Radio noise must not leave a server through the front of its drive trays, so each tray needs a conducting screen that lets 0.5 l/s of cooling air through holes of 3 mm at most. It lies on the back face of a plastic housing whose rear part is 11.6 thick and reaches 13.7 forward to a ledge; with x from the middle of the housing's thickness and y from the middle of the drive's width, six 2.2 screws pass at x ±3.5 and y −29.5, −1.7 and 29.5, two light guides pass within x ±2.3, y −35.6 to −37.4, and a drive begins 4.6 behind. A loose pin of 2 × 10 lies across the housing at y −14.5, 10.25 in front of that face, and the screen must keep it in. The screen must touch the same screen on the neighbouring trays, 17.5 apart, and the bay's side walls at y 37.5 and −39.2, the first of which has a slot that it slides across at every swap; 200,000 are needed a year.

It has to be screen and spring at once, so it is one piece of 0.15 stainless 301 spring strip, pierced in a progressive die and folded on a multi-slide.

The floor has hexagonal holes 2.2 across flats, 2.5 over corners. At their pitch the field is 54% open. One hole for both light guides would be 5 × 2.2, over the 3 allowed, and plastic guides don't screen it. So a bar 1.1 wide at x 0 parts it into two holes of 1.95 × 2.2, which are under 3 over their corners and clear the guides by 0.2.

Each long side folds forward along the housing, turns back and bows out as twelve fingers, 2.9 wide. Folding back gives them a long spring in little depth. They reach 9.3 from the middle; neighbours meet at 8.75, so each is pressed in by about 0.5. Their tips, joined by a rim 1.9 wide, end 0.65 in front of the drive, free to move together. A bar 0.7 wide ties the fingers between their bends, which keeps the row together while it is folded.

Two of the fingers cover the ends of the loose pin and keep it in. They stand 5.9 from the middle, so the pin can slide 0.9; its other end, then 4.1 from the middle, still lies 1.1 deep in its bearing, which begins at 3.

A split pair of fingers at each end touches the side walls. At the slotted wall their tips turn in, so that they ride over the slot's edge.

CAD program (FreeCAD, mm):

```python
"""EMI shield. x and y are the brief's; z runs back from the tray's front, and the housing's back face is at z 26.25."""

import math

import FreeCAD as App
import Part
from FreeCAD import Vector

PLAY = 0.1
ARM_Y = 35.1
HOLE_FIRST = 40.7
HOLE_PITCH = 76.6
HOLE_Z = (HOLE_FIRST, HOLE_FIRST + HOLE_PITCH)
DRIVE_L, HOLE_TO_END = 100.45, 14
DRIVE_Z = HOLE_Z[1] + HOLE_TO_END - DRIVE_L  # front of the longest drive
BAY_Y = 37.5
DECK = 26.25
SHIELD_T = 0.15
FRAME_T = 0.4
SCREW_X, SCREW_Y = 3.5, (-29.5, -1.7, 29.5)
SCREWS = [(side * SCREW_X, y) for y in SCREW_Y for side in (-1, 1)]
CLEAR_D = 2.5
RAIL_Y = ARM_Y + FRAME_T
CORNER_R = 0.2
RELIEF = 0.6
FINGERS, FINGER_PITCH, FINGER_W = 12, 5.9, 2.9
ROW_HALF = ((FINGERS - 1) * FINGER_PITCH + FINGER_W) / 2
SKIRT_X = 6
FINGER_TIP_Z = DRIVE_Z - 0.65  # the tips spring freely in front of the drive
FINGER_BOW = [(SKIRT_X, DECK + SHIELD_T / 2, 0.6), (SKIRT_X, 7.3, 0.6), (9.3, 24, 3), (7.6, FINGER_TIP_Z)]  # x, z
SLOT_Y = [(k + 1 - FINGERS / 2) * FINGER_PITCH for k in range(FINGERS - 1)]
SLOT_INNER_Z, SLOT_OUTER_Z = 21.5, 28.4
TIE_Z = (15.1, 15.8)  # ties the fingers between their two bends
END_Y, END_SPLAY = {-1: 38.8, 1: BAY_Y - 0.4}, {-1: 0.5, 1: 1.3}
END_R, END_TIP_Z, END_ROOT_Z = 0.9, 18.5, 24.8
END_LEAD = 1.8  # at the wall at y 37.5 the tips turn in, to ride over its slot
END_MID, END_HALF, END_GAP, END_NECK = 0.5, 5.5, 3, 4.8
HEX_AF, HEX_PITCH, HEX_ROW, HEX_REACH, HEX_BRIDGE = 2.2, 3, 2.6, 22.5, (-7, 4)
HEXES = [((row - 1.5) * HEX_ROW, y) for row in range(4) for k in range(16)
         if abs(y := HEX_REACH - (k + (row + 1) % 2 / 2) * HEX_PITCH) <= HEX_REACH and not HEX_BRIDGE[0] < y < HEX_BRIDGE[1]]
PIPE_T = 1.8
PIPE_Y = -RAIL_Y - PLAY - PIPE_T / 2
PIPE_BAR = 1.1  # between the light guides; it keeps each one's hole under 3 over its corners
PIPE_HOLES = [(x, (PIPE_Y - 1.1, PIPE_Y + 1.1)) for x in ((-2.5, -PIPE_BAR / 2), (PIPE_BAR / 2, 2.5))]
LEDGE = 12.5


def both(half, centre=0):
    return centre - half, centre + half


def mirrored(half):
    """The corners of a symmetric outline, from one half."""
    return half + [(-u, *rest) for u, *rest in half[::-1]]


def span(x, y, z):
    """The box between three pairs of limits."""
    return Part.makeBox(x[1] - x[0], y[1] - y[0], z[1] - z[0], Vector(x[0], y[0], z[0]))


def strip(line, width, half):
    """A band of even width about a centre line (x, z), whose radii are the inside ones; it reaches half each way in y."""
    stops = []
    for path in (line, line[::-1]):  # out along the left side, back along the right
        points = [Vector(p[0], 0, p[1]) for p in path]
        normals = [Vector(a.z - b.z, 0, b.x - a.x).normalize() for a, b in zip(points, points[1:])]
        stops.append([points[0] + normals[0] * (width / 2)])
        for (u, v, radius), n, m in zip(path[1:-1], normals, normals[1:]):
            turn = math.copysign(radius + width / 2, m.cross(n).y)
            centre = Vector(u, 0, v) + (n + m) * (turn / (1 + n.dot(m)))
            stops.append([centre + d * (width / 2 - turn) for d in (n, (n + m).normalize(), m)])
        stops.append([points[-1] + normals[-1] * (width / 2)])

    edges = []
    for stop, following in zip(stops, stops[1:] + stops[:1]):
        if len(stop) == 3:
            edges.append(Part.Arc(*stop).toShape())
        edges.append(Part.makeLine(stop[-1], following[0]))
    face = Part.Face(Part.Wire(edges))
    face.translate(Vector(0, -half, 0))
    return face.extrude(Vector(0, 2 * half, 0))


def end_line(side):
    """Centre line (y, z) of a pair of end fingers."""
    y = side * (END_Y[side] + END_SPLAY[side])
    tip = [(y, END_TIP_Z + END_LEAD, END_R), (END_Y[side], END_TIP_Z)] if side > 0 else [(y, END_TIP_Z)]
    return [(side * END_Y[side], DECK + SHIELD_T / 2, END_R), *tip]


def make_shield():
    """A honeycomb floor whose sides fold forward, turn back and bow out as fingers."""
    turn, clear = SKIRT_X + FINGER_BOW[1][2], 2 * SKIRT_X
    deck = (DECK, DECK + SHIELD_T)

    # end fingers, on a narrow neck
    ends = strip(end_line(-1)[::-1] + end_line(1), SHIELD_T, END_HALF)
    shield = ends.rotated(Vector(0, 0, 0), Vector(0, 0, 1), 90).translated(Vector(END_MID, 0, 0))
    gap = span(both(END_GAP / 2, END_MID), both(2 * ROW_HALF), (LEDGE, END_ROOT_Z))
    sides = [
        span((-clear, -END_NECK), both(ROW_HALF + RELIEF), deck),
        span((END_NECK, clear), both(ROW_HALF + RELIEF), deck),
    ]
    shield = shield.cut([gap, *sides])

    # two rows of fingers
    rows = strip(mirrored(FINGER_BOW[::-1]), SHIELD_T, ROW_HALF)
    shield = shield.fuse(rows).removeSplitter()
    slot_y = both((FINGER_PITCH - FINGER_W) / 2)
    cutter = span(both(clear), slot_y, (LEDGE, SLOT_OUTER_Z)).cut([
        span(both(turn), slot_y, (SLOT_INNER_Z, SLOT_OUTER_Z)),
        span((-clear, -turn), slot_y, TIE_Z),
        span((turn, clear), slot_y, TIE_Z),
    ])
    for y in SLOT_Y:
        shield = shield.cut(cutter.translated(Vector(0, y, 0)))

    holes = []
    for hole in PIPE_HOLES:
        pipe_hole = span(*hole, deck)
        corners = [edge for edge in pipe_hole.Edges if edge.BoundBox.ZLength > SHIELD_T / 2]
        holes.append(pipe_hole.makeFillet(CORNER_R, corners))
    hex_r = HEX_AF / math.cos(math.pi / 6) / 2
    for x, y in HEXES:
        corners = [Vector(x + hex_r * math.cos(k * math.pi / 3), y + hex_r * math.sin(k * math.pi / 3), DECK)
                   for k in range(6)]
        outline = Part.makePolygon(corners + corners[:1])
        holes.append(Part.Face(outline).extrude(Vector(0, 0, SHIELD_T)))
    for x, y in SCREWS:
        holes.append(Part.makeCylinder(CLEAR_D / 2, SHIELD_T, Vector(x, y, DECK)))
    return shield.cut(holes)


result = make_shield()
Part.show(result)
```
